- Hangs on the left end of a rolling tool cabinet, holds spray cans and small parts, and is what people push the cabinet by.
- Datum: outer face of the cabinet's wall, middle of its depth; z = 0 at the tray's underside.
- Four M6 nuts behind the wall: y = ±135 mm at z = 13 mm, and y = ±162.5 mm at z = 63 mm. Screws go in from the tray's side with 18 mm washers.
- The wall is stiffened from z = -4 to 30 mm. It is flat up to z = 85 mm, where the worktop's rim curves away.
- Two sheet dividers are welded in at y = ±58 mm.
- Cans are up to 70 mm across; contents weigh up to 5 kg.
- Someone leans on the outer edge with 200 N. Bare hands hold it all day.
- It may project 150 mm from the wall.
- Oil and brake cleaner; 1,500 a year.

I fold the tray from one blank of 1.21 mm DC01 steel: laser, press brake, welded outer corners, powder coat. A moulded tray would need a large tool for 1,500 a year.

It projects 112 mm and is 350 mm long. The end cheeks are 90 mm high at the wall and slope down to 55 mm at the outside, so they are deepest where the bending is greatest. A central lean of 200 N at 101 mm plus the contents gives 23 N m, or about 190 N in each upper screw. Those screws pass through 25 mm flanges on the cheeks themselves, so the pull does not have to cross the thin back.

The outer wall turns in by 22 mm and is rolled under to a rounded edge 9.4 mm thick, which the hand can hold. About 88 mm stays open behind it for the cans. Behind the grip the cheeks' tops are hemmed, so a hand reaching in over them meets a rounded edge. The back stops at 80 mm, where the wall is still flat.

CAD program (FreeCAD, mm):

```python
"""Tray. The side tray. It hangs by the flanges of its cheeks; its outer wall turns in and is rolled under as the push handle."""

import FreeCAD as App
import Part
from FreeCAD import Vector
from math import atan2, degrees, radians, tan

FIRM = 1.21
BEND_R = 1.2
HEM, HEM_R = 6, 0.7
RELIEF = 2.5  # a fold stops this far short of an open corner
CORNER_GAP, NOTCH = 0.2, 3  # gap and relief of a closed corner
LAP = 15
TRAY_W = 112
TRAY_L = 350
TRAY_H = 90
TRAY_LOW = 55
TRAY_FLAT = 18
GRIP_W = 22
TRAY_SLOPE = degrees(atan2(TRAY_H - TRAY_LOW, TRAY_W - TRAY_FLAT))
GRIP_R = 3.5
GRIP_HEM = 10
TRAY_FLANGE = 25
TRAY_BACK = 80  # its edge lies flat on the side wall, below the worktop's rim
LOW_SPAN, HIGH_SPAN, SCREW_LOW, SCREW_HIGH, TRAY_HOLE = 270, TRAY_L - TRAY_FLANGE, 13, 63, 7.5  # two pairs of M6
TRAY_SCREWS = [(side * span / 2, z) for span, z in ((LOW_SPAN, SCREW_LOW), (HIGH_SPAN, SCREW_HIGH)) for side in (-1, 1)]


def fold(axis, points, start, end):
    """A folded strip along an axis. The points are the corners of its outer face, with the metal to their left."""
    origin, rotation = {
        "x": (Vector(start, 0, 0), App.Rotation(Vector(1, 1, 1), 120)),
        "y": (Vector(0, end, 0), App.Rotation(Vector(1, 0, 0), 90)),
        "z": (Vector(0, 0, start), App.Rotation()),
    }[axis]
    up = Vector(0, 0, 1)
    points = [Vector(u, v, 0) for u, v in points]
    legs = [(b - a).normalize() for a, b in zip(points, points[1:])]
    radius = BEND_R + FIRM
    faces = []
    for depth in (0, FIRM):
        face = [points[0] + up.cross(legs[0]) * depth]
        for corner, a, b in zip(points[1:], legs, legs[1:]):
            setback = radius * tan(a.getAngle(b) / 2)
            centre = corner - a * setback + up.cross(a) * radius
            face += [centre - up.cross(v).normalize() * (radius - depth) for v in (a, a + b, b)]
        faces.append(face + [points[-1] + up.cross(legs[-1]) * depth])
    near, far = faces[0], faces[1][::-1]
    edges = []
    for face, other in ((near, far), (far, near)):
        for i in range(0, len(face) - 1, 3):
            edges.append(Part.LineSegment(face[i], face[i + 1]).toShape())
            if i + 3 < len(face):  # a bend
                edges.append(Part.Arc(face[i + 1], face[i + 2], face[i + 3]).toShape())
        edges.append(Part.LineSegment(face[-1], other[0]).toShape())
    strip = Part.Face(Part.Wire(edges)).extrude(Vector(0, 0, end - start))
    strip.Placement = App.Placement(origin, rotation)
    return strip


def hem(length, depth=HEM, radius=HEM_R):
    """An open hem along y, its crown on z = 0. The wall lies from x = -FIRM to 0, the turned leg beyond it."""
    spring = -radius - FIRM
    section = [
        (-FIRM, -depth),
        (-FIRM, spring),
        (radius, 0),
        (2 * radius + FIRM, spring),
        (2 * radius + FIRM, -depth),
        (2 * radius, -depth),
        (2 * radius, spring),
        (radius, -FIRM),
        (0, spring),
        (0, -depth),
    ]
    p = [Vector(x, -length / 2, z) for x, z in section]
    curves = [
        Part.LineSegment(p[0], p[1]),
        Part.Arc(p[1], p[2], p[3]),
        Part.LineSegment(p[3], p[4]),
        Part.LineSegment(p[4], p[5]),
        Part.LineSegment(p[5], p[6]),
        Part.Arc(p[6], p[7], p[8]),
        Part.LineSegment(p[8], p[9]),
        Part.LineSegment(p[9], p[0]),
    ]
    wire = Part.Wire([c.toShape() for c in curves])
    return Part.Face(wire).extrude(Vector(0, length, 0))


def on_slope(x):
    return x, TRAY_LOW + (x + TRAY_W) * tan(radians(TRAY_SLOPE))


def cheek(outer, inner):
    """A cheek between two values of x, from y = -FIRM to 0. Behind the grip its top is hemmed toward +y."""
    rim = [Vector(x, 0, z) for x, z in (on_slope(GRIP_W - TRAY_W), on_slope(-TRAY_FLAT), (inner, TRAY_H))]
    outline = [(inner, NOTCH), (inner, TRAY_H), on_slope(-TRAY_FLAT), on_slope(outer), (outer, NOTCH), (inner, NOTCH)]
    wire = Part.makePolygon([Vector(x, 0, z) for x, z in outline])
    plate = Part.Face(wire).extrude(Vector(0, -FIRM, 0))
    for a, b in zip(rim, rim[1:]):
        length = (b - a).Length
        turn = App.Rotation(Vector(1, 0, 0), b - a) * App.Rotation(Vector(0, 0, 1), 90)
        place = App.Placement((a + b) * 0.5, turn)
        relief = Part.makeBox(HEM, length, 2 * NOTCH, Vector(-HEM / 2, -length / 2, -NOTCH))
        relief.Placement = place * relief.Placement
        plate = plate.cut(relief)  # reliefs at the hem's ends
        edge = hem(round(length) - NOTCH)
        edge.Placement = place
        plate = plate.fuse(edge)
    return plate


half = TRAY_L / 2
inside, back = half - FIRM - CORNER_GAP, half - TRAY_FLANGE - CORNER_GAP
clear = inside - FIRM - 2 * HEM_R  # the punch for the outer wall passes between the cheeks' hems

grip = hem(2 * inside, GRIP_HEM, GRIP_R)
grip.Placement = App.Placement(
    Vector(-TRAY_W, 0, TRAY_LOW), App.Rotation(Vector(0, 1, 0), 90 - TRAY_SLOPE)
) * App.Placement(Vector(FIRM, 0, GRIP_W), App.Rotation())

side = cheek(-TRAY_W, -NOTCH)
side.translate(Vector(0, FIRM - half, 0))
side = side.fuse(fold("z", [(-LAP, -half), (0, -half), (0, TRAY_FLANGE - half)], NOTCH, TRAY_BACK))

tray = side.multiFuse([
    side.mirror(Vector(0, 0, 0), Vector(0, 1, 0)),
    fold("y", [(-TRAY_W, LAP), (-TRAY_W, 0), (-LAP, 0)], -clear, clear),
    fold("y", [(-LAP, 0), (0, 0), (0, TRAY_BACK)], -back, back),
    fold("x", [(-half, LAP), (-half, 0), (half, 0), (half, LAP)], RELIEF - TRAY_W, -NOTCH),
    fold("y", [on_slope(GRIP_W - GRIP_HEM - TRAY_W), on_slope(-TRAY_W), (-TRAY_W, NOTCH)], -inside, inside),
    grip,
])
for y, z in TRAY_SCREWS:
    tray = tray.cut(Part.makeCylinder(TRAY_HOLE / 2, FIRM, Vector(-FIRM, y, z), Vector(1, 0, 0)))

result = tray.removeSplitter()
Part.show(result)
```
